- Sacrificial end stop of a large robot. It is squeezed lengthwise once, in a crash, and then replaced.
- Seat (datum): a flat steel or iron face with one M8 thread in the middle. A flat cast face strikes the other end. As it touches, it leans 0.6° from the seat in two of the four places, and 1.5° in the other two.
- Energy: 12 kJ at worst, to be taken within 55 mm, with as even a force as possible, since castings stand behind it.
- A motor may also push it slowly with up to 70 kN. That must leave no mark.
- Room: 66 mm across, including whatever bulges.
- Indoors, dusty; it may wait for years.
- Four in each robot, 400 a year. It should be cheap enough to throw away.

Taking 12 kJ in about 50 mm means a mean force of 240 kN. A tube that folds up on itself gives that fairly evenly, where a rubber buffer of this size would throw the load back.

The cup is 50 mm across with a 5 mm wall, 707 mm² of steel. At 215 MPa, the yield of S235 bar this thick, it carries 152 kN, and 103 kN at the bevelled rim, where 481 mm² are left, so the motor's 70 kN would leave it whole if it were struck squarely. But on a plain seat one edge of the rim touches early, by 0.5 mm in two places and by 1.3 mm in the other two, and even a slow push would dent it. The cup is round and can't make up for that, so each seat has to follow the lean of the face that strikes there. The turret's designer is asked to mill its two iron seats to 0.6°, and the designer of the swing stop's slider to mill its two steel ones to 1.5°. The rim then meets its face squarely, with 103 kN to set against the 70 kN. The slider has 1.5 mm of play over its 120 mm, though, and can tip by 0.7° under the push, so the first one must be tried with 70 kN before more are milled. The model below shows only the cup, which is the same for all four seats. Folding at 240 kN is an estimate, still to be tried in a press. Of the cup's 85 mm, 79 mm can fold, and a wall this thick packs solid after about two thirds of that, some 53 mm. That is enough for the 50 mm, but not for the full 55, so the press must show a mean force of at least 227 kN. It must also show that the folds keep within the 66 mm of room, since by estimate they swell to between 65 and 70 mm.

Mild steel stretches far without cracking. The cup is turned from normalised bar, inside and outside in one chucking, because an uneven wall would fold to one side. The 6 mm floor has a 9 mm hole for a single M8 screw, so a crashed cup changes in minutes. Zinc plating keeps it from rusting while it waits.

CAD program (CadQuery, mm):

```python
"""Crush cup."""

import cadquery as cq

LEAD_IN = 0.8
CLEARANCE = {3: 3.4, 4: 4.5, 5: 5.5, 6: 6.6, 8: 9, 10: 11, 12: 13.5, 16: 17.5, 20: 22}

BUFFER_SCREW_D = 8
BUFFER_SCREW_GRIP = 6
CUP_OUTSIDE = 50
CUP_INSIDE = 40
CUP_HEIGHT = 85

cup = (
    cq.Workplane("XY")
    .circle(CUP_OUTSIDE / 2)
    .extrude(CUP_HEIGHT)
    .faces(">Z")
    .workplane()
    .circle(CUP_INSIDE / 2)
    .cutBlind(BUFFER_SCREW_GRIP - CUP_HEIGHT)
    # a lead-in on every edge that stands out
    .faces("<Z or >Z")
    .edges()
    .chamfer(LEAD_IN)
    .faces("<Z")
    .workplane()
    .hole(CLEARANCE[BUFFER_SCREW_D])
)

result = cup
```
